Cover for the elbow hinge screw of a child's arm prosthesis; two per arm, 600 a year.

- Datum: the inner face of the hinge's fixed washer, with outward positive. The washer is 9 mm across and 0.8 thick.
- On it sits an M3 button head, 5.7 mm across and 1.65 high, with a 2 mm hexagon socket.
- Washer and screw stand still. The cuff swings round them through 118 degrees, and its boss has a round recess 12.6 mm across, whose floor is at −0.5 and whose rim is at 3.5.
- The cover must not rub on the cuff, nor stand proud of the rim, where sleeves would catch.
- The clinic has to undo the screw without breaking the cover.
- It sees knocks, sweat and sand.

Only washer and screw stand still, and the washer is the wider, so the cap is a cup that fits over it: a 9.1 mm room round the 9 mm washer, glued there. Cap, washer and screw then come away together.

That needs a way in for the key. A 2 mm hexagon measures 2.3 mm over its corners, so a 2.6 mm hole in the middle passes it, and the screw can be undone with the cap in place.

Outside it is 12 mm across, which leaves 0.3 mm all round to the swinging cuff. It is 3.5 mm high, flush with the rim, and its bottom edge stays 0.5 mm off the recess's floor. The room is 2.6 mm deep for a stack of 0.8 + 1.65 = 2.45 mm, under a top of 0.9 mm. A 0.6 mm chamfer breaks the outer edge. PA12 printed from powder takes knocks and needs no mould.

The model, in FreeCAD:

```python
"""Hinge cap. Glued over the washer, it comes off with the screw, whose key passes through it."""

import FreeCAD as App
import Part
from FreeCAD import Vector

BOSS_OUT = 42.5
PIVOT_END = 39
CAP_D = 12
CAP_ROOM = 9.1
CAP_TOP = 0.9
CAP_HOLE = 2.6
CAP_EDGE = 0.6

height = BOSS_OUT - PIVOT_END
part = Part.makeCylinder(CAP_D / 2, height)
top_edges = [e for e in part.Edges if e.CenterOfMass.z > height - 0.01]
part = part.makeChamfer(CAP_EDGE, top_edges)
part = part.cut(Part.makeCylinder(CAP_ROOM / 2, height - CAP_TOP))
part = part.cut(Part.makeCylinder(CAP_HOLE / 2, height + 2, Vector(0, 0, -1)))

result = part
Part.show(result)
```
